A servo motor's rear bearing locates the shaft, and this part holds its outer ring in the end shield against up to 300 N of forward pull. The ring is 47 mm outside and its flat face begins at 39 mm; inside that are the bearing's seal and the turning inner ring. The face stands 0.25 mm proud of the shield's hub. Three M4 screws come through the shield from behind, on a 58 mm circle at 120°, and end 5 mm beyond the bearing's face. Nobody can reach this side with a tool once the rotor is in place. Windings begin at a radius of 38 mm. The room is dry and inside the motor; 20,000 a year.

Since no tool reaches this side, the threads have to be in the part itself, and the screws draw it tight from behind. That asks for a plate thick enough to tap. I stamp a flat ring from 4 mm S355 and drill and tap it in a jig; the M4 thread gets more than five turns, and the screws pass through it by 1 mm.

The 40 mm bore keeps the ring on the bearing's outer race and off its seal. The outside is 68 mm, which leaves 3 mm beyond each screw hole and 4 mm to the windings.

Because the bearing stands proud, the plate touches it before it can touch the hub, so it always clamps. The pull is only 100 N a screw. Zinc plating keeps rust out of the bearing.

CAD program (build123d, mm):

```python
"""Bearing retainer."""

from math import cos, radians, sin
from build123d import *

RETAINER_D = 68
RETAINER_BORE = 40
RETAINER_T = 4
RETAINER_PCD = 58


def polar(r, angle):
    return r * cos(radians(angle)), r * sin(radians(angle))


RETAINER_HOLES = [polar(RETAINER_PCD / 2, 90 + 120 * k) for k in range(3)]

with BuildPart() as retainer:
    with BuildSketch():
        Circle(RETAINER_D / 2)
        Circle(RETAINER_BORE / 2, mode=Mode.SUBTRACT)
        with Locations(*RETAINER_HOLES):
            Circle(4 / 2, mode=Mode.SUBTRACT)
    extrude(amount=RETAINER_T)

result = retainer.part
```
